A low shelf in an oak table needs a rail across each end, 3,000 a year, filling the 576 mm between two posts and staying behind their outer faces, which lie 62 mm outward of their inner ones. From those inner faces outward, corner blocks 32 mm high meet the rail's back at 19 mm, and a 12 mm veneered panel, thinned to 10 mm at its border, ends at 39 mm; its raw edge must be hidden and its top flush with the rail, and its thinned border sits level with the tops of the blocks. Each block sends a 4 mm screw into the rail at 45 degrees, 37.6 mm from the rail's end and 16 mm above its underside, with 28 mm of bite, and at worst a 20 kg basket load rests at mid-span.

Oak is moulded to a 30 × 42 mm section with a rebate along its upper inner edge. The rebate leaves a 20 mm wide seat at 32 mm, level with the blocks, and a lip 10 × 10 mm that hides the panel's edge and ends flush with its top. The outer edges are rounded to 1.5 mm. The face stands 13 mm behind the posts.

With 200 N at mid-span the moment is 200 × 0.576 / 4 = 29 Nm. The 30 × 32 mm below the seat carries it at under 6 MPa, without help from lip or panel.

After sawing, a jig guides two 2.8 mm pilot holes in at 45 degrees. Each is 29 mm long but goes only 21 mm into the 30 mm width, so the screw doesn't show on the outside.

The model, in CadQuery:

```python
"""End shelf rail."""

from math import sqrt
import cadquery as cq

DEPTH = 710
OVERHANG = 5
SEAT = 2
POST = 62
FLAT_DEPTH = 12
EDGE_R = 1.5
BLOCK_T = 40
BLOCK_GAP = 2
SHELF_T = 42
SHELF_SETBACK = 13
SHELF_PANEL_T = 12
SHELF_RAIL_W = 30
SHELF_LIP = 10
SHELF_SCREW_X = 40
PILOT_D = 2.8
TIP_ROOM = 1
CASE_SCREW = 45
SHELF_LEDGE = SHELF_T - SHELF_PANEL_T + SEAT
POST_Y = DEPTH / 2 - OVERHANG - POST
SHELF_OUT = POST - SHELF_SETBACK
SHELF_IN = SHELF_OUT - SHELF_RAIL_W
BLOCK_OUT = FLAT_DEPTH - BLOCK_GAP  # along the diagonal
BLOCK_IN = BLOCK_OUT - BLOCK_T


def pilot(at, along, bite):
    """A pilot hole by its mouth and direction, run out past the slanted mouth."""
    return (
        cq.Workplane(cq.Plane(origin=at, xDir=(0, 0, 1), normal=along))
        .workplane(offset=-PILOT_D)
        .circle(PILOT_D / 2)
        .extrude(PILOT_D + bite + TIP_ROOM)
    )


half = POST_Y
inset = SHELF_SCREW_X * sqrt(2) - SHELF_IN
bite = CASE_SCREW - (SHELF_IN * sqrt(2) - SHELF_SCREW_X - BLOCK_IN)

piece = (
    cq.Workplane("XY")
    .box(2 * half, SHELF_RAIL_W, SHELF_T, centered=(True, False, False))
    .translate((0, SHELF_IN, 0))
    .edges("|X")
    .edges(">Y")
    .fillet(EDGE_R)
)

ledge = (
    cq.Workplane("XY")
    .box(2 * half, SHELF_RAIL_W - SHELF_LIP, SHELF_T, centered=(True, False, False))
    .translate((0, SHELF_IN, SHELF_LEDGE))
)
piece = piece.cut(ledge)

for s in (-1, 1):
    piece = piece.cut(pilot((s * (half - inset), SHELF_IN, SHELF_LEDGE / 2), (s, 1, 0), bite))

result = piece
```
